At the knee of a breaker's toggle, one pin joins two pairs of links and takes the pull of both closing springs, 100,000 pins a year and 10,000 operations each. Measured along the pin from its middle, the upper links turn on it at 1.25 to 2.46 mm each side in 4.1 mm holes, the springs' 1.9 mm wire hooks pull at 8.5 mm, and the lower links, 1.21 mm thick with 3.1 mm holes, sit from 11.2 mm and must stay on. With the breaker closed, each spring pulls 98 N and each lower link pushes up to 55 N nearly the same way, against the upper links; before closing, the springs briefly reach 146 N each, and the frame stands 14 mm from the middle.

Bending settles the diameter. The springs act 6.6 mm and the lower links 9.9 mm outside the upper links, so the moment there is 98 x 6.6 + 55 x 9.9 = 1,190 N mm. A 4 mm pin sees 190 MPa; a 3 mm pin would see 450 MPa.

The pin is cold headed from 16MnCr5 and case hardened along its body, where the upper links and hooks rub. Its 3 mm tails stay soft. They pass through the lower links, which rest on shoulders at 11.2 mm, and are staked into 4.5 mm heads. The ends finish at 13 mm, 1 mm inside the frame.

Rolled grooves, 1.8 mm wide and 0.3 mm deep, keep the hooks at 8.5 mm. They lie outside the upper links, where the moment is already much smaller, so the 3.4 mm core is strong enough.

CAD program (build123d, mm):

```python
"""Toggle pin."""

from build123d import *

V = Vector  # a point of the side view, (x, z)
PLAN = Plane.XY
SIDE = Plane.XZ
BOTH = (-1, 1)
DRAFT = 0.5
THIN = 1.21
PIN_D = 4
TAIL_D = 3
STAKE_D = 4.5
STAKE_H = 0.6
LOWER_Y = 11.2
SPRING_Y = 8.5
GROOVE_D = 3.4
GROOVE_W = 1.8


def outline(*corners):
    """A face from corners: a point, (x, y), (x, y, radius) or (point, radius)."""
    corners = [(c.X, c.Y) if isinstance(c, V) else (c[0].X, c[0].Y, c[1]) if isinstance(c[0], V) else c for c in corners]
    with BuildSketch() as face:
        Polygon(*[c[:2] for c in corners], align=None)
        for x, y, radius in (c for c in corners if len(c) == 3 and c[2]):
            fillet(face.vertices().sort_by_distance((x, y, 0))[0], radius)
    return face.sketch


def discs(d, *centres):
    with BuildSketch() as face:
        with Locations(*centres or [(0, 0)]):
            Circle(d / 2)
    return face.sketch


def prism(sketch, start, end, plane=PLAN, draft=DRAFT):
    """The sketch drawn out along the plane's normal; it narrows from start to end."""
    solids = [Solid.extrude(face, (0, 0, abs(end - start))) for face in sketch.faces()]
    if draft:
        solids = [s.draft(s.faces().sort_by(Axis.Z)[1:-1], PLAN, draft) for s in solids]
    return [plane.offset(start) * (s if end > start else s.mirror(PLAN)) for s in solids]


def pad(*sizes, mode=Mode.ADD, **options):
    add(prism(*sizes, **options), mode=mode)


def pocket(*sizes, **options):
    pad(*sizes, mode=Mode.SUBTRACT, **options)


def lathe(*profile):
    """Revolves (diameter, z) corners about z."""
    face = outline((0, profile[0][1]), *[(d / 2, *rest) for d, *rest in profile], (0, profile[-1][1]))
    revolve(SIDE * face, Axis.Z)


def tail(shoulder, sheet, staked):
    """The end of a pin, from its shoulder through a sheet: staked, or as headed."""
    out = shoulder + sheet
    end = [(TAIL_D, out), (STAKE_D, out), (STAKE_D, out + STAKE_H)] if staked else [(TAIL_D, out + STAKE_H * (STAKE_D / TAIL_D) ** 2)]
    return [(PIN_D, shoulder), (TAIL_D, shoulder), *end]


def shoulder_pin(half, sheet, staked):
    end = tail(half, sheet, staked)
    with BuildPart() as pin:
        lathe(*[(d, -z) for d, z in reversed(end)], *end)
    return pin.part


staked = True

with BuildPart() as pin:
    add(shoulder_pin(LOWER_Y, THIN, staked))
    for s in BOTH:  # grooves for the spring hooks
        pocket(discs(2 * PIN_D) - discs(GROOVE_D), s * SPRING_Y - GROOVE_W / 2, s * SPRING_Y + GROOVE_W / 2, draft=0)

result = pin.part
```
